An ROV is trimmed by adding or removing ballast at six places on its skid, when its tools change or when it moves between salt and fresh water.

- Each place is an M5 thread, 15 mm deep, in the top of an aluminium bar 12 mm wide.
- Each place should hold about 250 g, removable in steps of no more than 150 g.
- Free room at each place: 28 mm around the screw and 35 mm upward. Straight above the screw, 75 mm are free for the key.
- The crew changes the weights on deck with a hex key.
- The weights stay in sea water, against hard-anodised aluminium, and get handled and dropped.
- 300 vehicles a year.

Two equal discs on one screw give the step the brief asks for. Lead would be smaller, but it is soft and unpleasant to handle, and mild steel would rust wherever its coating chips. I use stainless steel 316.

A disc 45 mm across and 10 mm thick, less its hole, is 15.7 cm³, or 125 g. A pair makes 250 g and stands 20 mm high. Its 22.5 mm radius keeps over 5 mm from the neighbours.

The discs are cut from plate by laser, and the 5.5 mm hole is drilled in a jig. An M5 × 30 screw holds a pair with 10 mm of thread in the bar. The thread runs right through the bar, so with a single disc this screw would stick out 5 mm below, and the skid would stand on it. A single disc therefore takes an M5 × 20, again with 10 mm of thread, and the crew needs both lengths. Tumbling takes off the sharp edges for bare hands. Powder coating keeps the steel from touching the aluminium, which would otherwise corrode beside it.

The model, in FreeCAD:

```python
"""Trim weight."""

import FreeCAD as App
import Part
from FreeCAD import Vector

CLEAR = {2: 2.4, 2.5: 2.9, 3: 3.4, 4: 4.5, 5: 5.5, 6: 6.6, 8: 9}

WEIGHT = (45, 10)

thickness = WEIGHT[1]

piece = Part.makeCylinder(WEIGHT[0] / 2, thickness)
hole = Part.makeCylinder(CLEAR[5] / 2, thickness)

result = piece.cut(hole)
Part.show(result)
```
